- Closes the back of a balance's glass weighing chamber and holds the rear ends of two door rails. The 0.4 kg top door slides 130 mm out behind.
- Datum: x = 0 mid-plane, y = 0 front glass, z = 0 bench; mm.
- Stands on a deck at z = 78.2 (at y = 205, rising 0.5° forward); screws at (±72, 181) and (±40, 197).
- Side doors pass with inner faces at x = ±91.5; the top door's underside is z = 282.3.
- Door stops strike a face at y = 172.
- Rails occupy |x| over 87 above z = 276. Their flanges come down to z = 250 at |x| over 88.7, y 186 to 205; their lugs face forward at y = 192, screws at x = ±81, z = 256 and 268.
- A 0.8 sheet closes the back: seat y = 203, screws at x = ±56, z = 97 and 252.
- A driver must reach 6 mm deck holes at (±24, 192), which plugs with 8.5 mm heads then close.
- 3,000 a year.

This is a shallow box, open to the rear, moulded in ABS. The closed front gives the chamber a smooth wall and the door stops a face to strike. The 33 mm deep sides make it stiff enough to hold the rails.

Everything draws along y. Walls are 2.5 mm with 0.5° of draft. The notches for deck screws, driver holes and rail flanges all run out to the rear edge, so the tool needs no side cores. Bosses of 5.7 mm with cored holes take the tapping screws of rails and cover, and two 1.5 mm ribs stiffen the tall front face. The screws need holes only 9.5 mm deep, but bosses solid below that would be over 6 mm thick at the root on a 2.5 mm wall, and sink marks would show in the chamber. So the cores run on, 2 mm across, to y = 173.8, which leaves at most 2.2 mm of plastic round them. That is still more than the 1.5 mm (60% of the wall) that is safe on a plain wall, so the wall is thinned to 1.8 mm in a 9 mm circle round each boss. The thickest spot at a boss's foot is then 1.8 + 2.2² / (4 × 1.8) = 2.5 mm, no more than the wall. The core pins for the cover's bosses are slender, 29 mm long, so the gate must lie well away from them.

The box is 182 mm wide at the rear, which leaves 0.5 mm to each side door. It steps in above z = 275.7 to pass between the rails, and stops 0.5 mm under the top door.

The front pair of deck screws sits 24 mm inside the box, 6.5 mm from the front wall. A straight hand driver up to 165 mm long fits under the rail bosses; with a 75 mm blade and a 25 mm handle it leans 5° toward the open back ((12.5 - 6.5) / 75 = 0.08).

The model, in CadQuery:

```python
"""Rear wall."""

from math import radians, tan
import cadquery as cq

WALL = 2.5
DECK_Z = 78.2
BOSS_D, PILOT, PILOT_DEPTH = 6, 2.2, 9.5  # for 2.9 tapping screws
CORE_D, FOOT_WALL, FOOT_D = 2, 1.8, 9  # against sink marks: core below the pilot, thinned wall round a boss
PLAY = 0.3
LID_Z = 282.3
RAIL_IN = 87
BACK_FRONT, BACK_REAR, BACK_HALF, BACK_DRAFT = 172, 205, 91, 0.5
RIB_IN, RIB_Z, FLANGE_Y, LUG_Y, LUG_Z, LUG_SCREWS = 88.7, 276, 186, 192, 250, [(81, 256), (81, 268)]
BACK_SCREWS = [(-72, 181), (72, 181), (-40, 197), (40, 197)]
BACK_COVER_SCREWS = [(x, z) for z in (97, 252) for x in (-56, 56)]
BACK_COVER_Y = 203
PAN_Y = 88
CORNER_SCREWS = [(-24, 104), (24, 104)]
PLUG_D = 6
SERVICE_HOLES = [(x, PAN_Y + y) for x, y in CORNER_SCREWS]


def slope(degrees):
    return tan(radians(degrees))


def cones(places, d, y0, y1, draft):
    """Bosses or cored holes along y: d across at y0, and wider by their draft at y1."""
    length = abs(y1 - y0)
    shape = cq.Solid.makeCone(
        d / 2, d / 2 + length * slope(draft), length, cq.Vector(0, 0, y0), cq.Vector(0, 0, 1 if y1 > y0 else -1)
    )
    return cq.Workplane("ZX").pushPoints([(z, x) for x, z in places]).eachpoint(lambda loc: shape.moved(loc), True)


def corners(u0, u1, v0, v1):
    return [(u0, v0), (u1, v0), (u1, v1), (u0, v1)]


def back_frame(y):
    """Across the rear wall, looking from behind: its z points to the front."""
    return cq.Workplane("XZ", origin=(0, y, 0))


def back_outline(inset):
    half, top, shoulder, neck = BACK_HALF - inset, LID_Z - 0.5 - inset, RIB_Z - PLAY - inset, RAIL_IN - PLAY - inset
    side = [(half, DECK_Z + inset), (half, shoulder), (neck, shoulder), (neck, top)]
    return side + [(-x, z) for x, z in side[::-1]]


def back_body(wall=0.0):
    depth = BACK_REAR - BACK_FRONT - wall
    return (
        back_frame(BACK_REAR)
        .polyline(back_outline(wall)).close()
        .workplane(offset=depth)
        .polyline(back_outline(wall + depth * slope(BACK_DRAFT))).close()
        .loft()
    )


def lug_notches():
    """For the rails' lugs."""
    u0, u1, v0, v1 = RIB_IN - 0.6, 95, LUG_Z - PLAY, RIB_Z + 0.5
    grow = 25 * slope(0.5)
    return (
        back_frame(FLANGE_Y - PLAY)
        .polyline(corners(u0, u1, v0, v1)).close()
        .workplane(offset=-25)
        .polyline(corners(u0 - grow, u1 + grow, v0 - grow, v1 + grow)).close()
        .loft()
        .mirror("YZ", union=True)
    )


def deck_notch(x, y, wide):
    """For a screw in the deck or a service plug."""
    return (
        cq.Workplane("XY", origin=(x, y, DECK_Z - 3))
        .circle(wide / 2)
        .extrude(7)
        .polyline([(-wide / 2, 0), (wide / 2, 0), (wide / 2 + 0.3, 30), (-wide / 2 - 0.3, 30)])
        .close()
        .extrude(7)
    )


inside = BACK_FRONT + WALL
back = (
    back_body()
    .faces("<Y")
    .edges()
    .filter(lambda e: e.BoundingBox().xlen < 1)
    .fillet(1.5)
    .cut(back_body(WALL))
)

# ribs
ribs = (
    cq.Workplane("ZX", origin=(0, inside, 0))
    .pushPoints([(180, -35), (180, 35)])
    .rect(170, 1.5)
    .extrude(7, taper=1)
)
back = back.union(ribs)

for places, end in (([(s * x, z) for x, z in LUG_SCREWS for s in (-1, 1)], LUG_Y), (BACK_COVER_SCREWS, BACK_COVER_Y)):
    foot = BACK_FRONT + FOOT_WALL
    back = back.cut(cones(places, FOOT_D, foot, inside, 5))
    back = back.union(cones(places, BOSS_D - 0.3, end, foot, 0.7))
    back = back.cut(cones(places, PILOT, end - PILOT_DEPTH, end, 0.7))
    back = back.cut(cones(places, CORE_D, foot, end - PILOT_DEPTH, 0.25))  # more draft would outgrow the pilot

back = back.cut(lug_notches())
for x, y, wide in [(*at, 3.4) for at in BACK_SCREWS] + [(*at, PLUG_D + 5) for at in SERVICE_HOLES]:
    back = back.cut(deck_notch(x, y, wide))

result = back
```
